In each motor of a spraying drone this part joins the spinning magnet ring to the shaft and the propeller clamp, passing 17 N m and 290 N of upward thrust at up to 2,500 rpm while letting the windings' cooling air out; 80,000 are needed a year. Heights from the magnet ring's top face are: ring bore 107 mm and outside 112 mm at 0, where the ring is glued to this part; shaft 17.04 mm, with the underside of its 22 mm head at +6; propeller clamp at +16.5, on four M5 screws at 18 mm radius; a fan cover at +3, on four M3 screws at 51 mm radius; and a spring washer on the bearing's inner ring, to be pressed at −3. Windings rise to −2 between 32 and 46 mm radius, the stator's teeth to −5 out to 50 mm, and rain and spray get in.

Everything here turns about one axis, so the part is cast in A380 and its magnet spigot and shaft bore are cut in one set-up, which keeps them concentric.

- A 3 mm disc, 112 mm across, covers the ring. A 107 mm spigot below it centres the magnets and is 5 mm thick, enough to take the M3 threads at 51 mm radius.
- Eight 18 mm vents at 36 mm radius pass the air and leave spokes about 9.5 mm wide.
- Four posts lift the clamp over the shaft's head. Each carries 17 / (4 × 0.018) = 236 N. Over 13.5 mm that gives about 25 MPa at the post's 11 mm foot, less its thread.
- The hub ends under the shaft's head, so thrust pushes the cap against solid steel and doesn't rely on the press fit. Torque goes from ring to posts without passing through the shaft.
- A 22 mm nose reaches down to the spring washer.

The part in FreeCAD (millimetres):

```python
"""Rotor cap. The magnet ring's top face lies at Z = 98, and the propeller is up."""

import math
import FreeCAD as App
import Part
from FreeCAD import Vector

HOLE_START = 0.5
CORE_DRAFT = 2
STOCK = 0.5
BEARING_BORE = 17
BEARING_TOP = 94
BELL_D = 112
BELL_BORE = 107
CAP_Z, CAP_TOP, CAP_SPIGOT, CAP_HUB, CAP_HUB_TOP, CAP_NOSE = 98, 101, (97, 94.5), 27, 104, 22
CAP_VENTS, CAP_POST = (36, 18, 8), 11  # the vents' radius, size and count
PRELOAD_T = 1  # a wave washer under the cap's nose presses on the upper bearing
CAP_NOSE_Z = BEARING_TOP + PRELOAD_T
FAN_SCREW_R = 51
HUB_Z = 114.5
HUB_SCREW_R = 18
UP, DOWN = Vector(0, 0, 1), Vector(0, 0, -1)


def sin(angle):
    return math.sin(math.radians(angle))


def cos(angle):
    return math.cos(math.radians(angle))


def tan(angle):
    return math.tan(math.radians(angle))


def ring_of(radius, count, start=0):
    return [(radius * cos(start + 360 * k / count), radius * sin(start + 360 * k / count)) for k in range(count)]


def posts(spots, d, z0, z1, draft):
    """Round bosses or cored holes, d across at z0; they narrow by the draft toward z1."""
    high, way = abs(z1 - z0), UP if z1 > z0 else DOWN
    return [Part.makeCone(d / 2, d / 2 - high * tan(draft), high, Vector(x, y, z0), way) for x, y in spots]


def drill(spots, z, d, depth):
    """Round holes, drilled down from z."""
    return [Part.makeCylinder(d / 2, depth + HOLE_START, Vector(x, y, z + HOLE_START), DOWN) for x, y in spots]


HUB_SCREWS = ring_of(HUB_SCREW_R, 4, 45)
FAN_SCREWS = ring_of(FAN_SCREW_R, 4, 45)

slope = tan(CORE_DRAFT)
spigot_r, spigot_z = CAP_SPIGOT[0] / 2, CAP_SPIGOT[1]
profile = [
    (BEARING_BORE / 2, CAP_NOSE_Z),
    (CAP_NOSE / 2 - (CAP_Z - CAP_NOSE_Z) * slope, CAP_NOSE_Z),
    (CAP_NOSE / 2, CAP_Z),
    (spigot_r - (CAP_Z - spigot_z) * slope, CAP_Z),
    (spigot_r, spigot_z),
    (BELL_BORE / 2, spigot_z),
    (BELL_BORE / 2, CAP_Z),
    (BELL_D / 2 - STOCK * slope, CAP_Z),
    (BELL_D / 2 - (CAP_TOP - CAP_Z + STOCK) * slope, CAP_TOP),
    (CAP_HUB / 2, CAP_TOP),
    (CAP_HUB / 2 - (CAP_HUB_TOP - CAP_TOP) * slope, CAP_HUB_TOP),
    (BEARING_BORE / 2, CAP_HUB_TOP),
]
points = [Vector(r, 0, z) for r, z in profile]
cap = Part.Face(Part.makePolygon(points + points[:1])).revolve(Vector(0, 0, 0), UP, 360)
# the hub's seam goes under a post, so that it splits no face
cap = cap.rotated(Vector(0, 0, 0), UP, 45)

cap = cap.multiFuse(posts(HUB_SCREWS, CAP_POST, CAP_TOP, HUB_Z, CORE_DRAFT)).removeSplitter()

vents = posts(ring_of(CAP_VENTS[0], CAP_VENTS[2], 22.5), CAP_VENTS[1], CAP_TOP, CAP_Z, CORE_DRAFT)
hub_holes = drill(HUB_SCREWS, HUB_Z, 5, HUB_Z - CAP_Z + 2)
fan_holes = drill(FAN_SCREWS, CAP_TOP, 3, CAP_TOP - CAP_SPIGOT[1] + 1)

result = cap.cut(vents + hub_holes + fan_holes)
Part.show(result)
```
